Operators change a quadcopter's battery through this door, many times a day and without tools. We build 120 a year. Datum: the box's centreline at the top of its floor, Y across, Z up.

The door closes on the front edge of the side panel whose outer face is at Y −102. Opposite, two hinges with their axis at Y 101.5 let it swing 110°; their knuckles start at Y 99.5. Their leaves take M3 screws at Y 90.5, Z 41, 61, 98 and 118. Two latches take M3 screws from inside at Y −83 and −73, Z 51 and 108, and each pulls with 140 N.

The floor sticks out under the door, and screw heads above its swing come down to Z 163. Battery leads, up to 30 × 9 mm with their plug, must be able to leave on either side of the middle with the door shut, high up.

A flat panel does the whole job, so the door is routed from 1.5 mm carbon-epoxy sheet. It is light on its hinges, and the latches pull close to the edge that they close, so it bends little.

It spans Y −102 to 99. One edge ends flush with the side panel that it closes on; the other stops 0.5 mm before the hinge knuckles. It starts 1 mm over the floor and is 160 mm high, so its top edge, at Z 161, passes 2 mm under the screw heads as it swings. The outer corners are rounded by 1.5 mm for the hands.

Two slots of 38 × 15 mm with 5 mm corners, 36 mm either side of the middle at Z 131, let the leads out with the door shut. They lie above the upper latch and hinge screws. Bare carbon edges are sharp and conduct, so they could chafe through the leads in flight and short the battery. The slots are therefore lined with rubber edging 2 mm thick, glued on, which leaves 34 × 11 mm clear. Slots cut to just that size would leave a 9 mm plug only 1 mm over and under it, too little for edging.

The part in OpenSCAD (millimetres):

```openscad
// Door, drawn lying flat: X here is the brief's Y, Y here is its Z, and the thickness runs from the outer face into the box.

$fn = 96;

PANEL_T = 1.5;
M3_FREE = 3.2;
BOX_Y = 102;
DOOR_SILL = 1;
DOOR_H = 160;  // its top edge passes under the screw heads
// lined with 2 mm rubber edging, which saves the leads
LEAD_SLOT_L = 38;
LEAD_SLOT_W = 15;
LEAD_SLOT_Y = 36;
LEAD_SLOT_Z = 131;
// latches and hinges over the floor; their screws
FITTING_Z = [51, 108];
FITTING_PITCH = 20;
HINGE_R = 2;
LEAF_T = 1;
LEAF_HOLE = 11;
LATCH_SCREWS = [19, 29];
HINGE_Y = BOX_Y - PANEL_T + HINGE_R - LEAF_T;
HINGE_GAP = HINGE_R + 0.5;

function pair(pitch, middle = 0) = [middle - pitch / 2, middle + pitch / 2];

FITTING_ROWS = [for (middle = FITTING_Z) for (z = pair(FITTING_PITCH, middle)) z];

edge = HINGE_Y - HINGE_GAP;

module rounded_rectangle(length, width, r) {
    offset(r = r)
        square([length - 2 * r, width - 2 * r], center = true);
}

module screw_holes(xs, ys) {
    for (x = xs, y = ys)
        translate([x, y])
            circle(d = M3_FREE);
}

linear_extrude(height = PANEL_T)
    difference() {
        translate([(edge - BOX_Y) / 2, DOOR_SILL + DOOR_H / 2])
            rounded_rectangle(edge + BOX_Y, DOOR_H, 1.5);
        for (y = pair(2 * LEAD_SLOT_Y))
            translate([y, LEAD_SLOT_Z])
                rounded_rectangle(LEAD_SLOT_L, LEAD_SLOT_W, 5);
        screw_holes([HINGE_Y - LEAF_HOLE], FITTING_ROWS);
        screw_holes([for (y = LATCH_SCREWS) y - BOX_Y], FITTING_Z);
    }
```
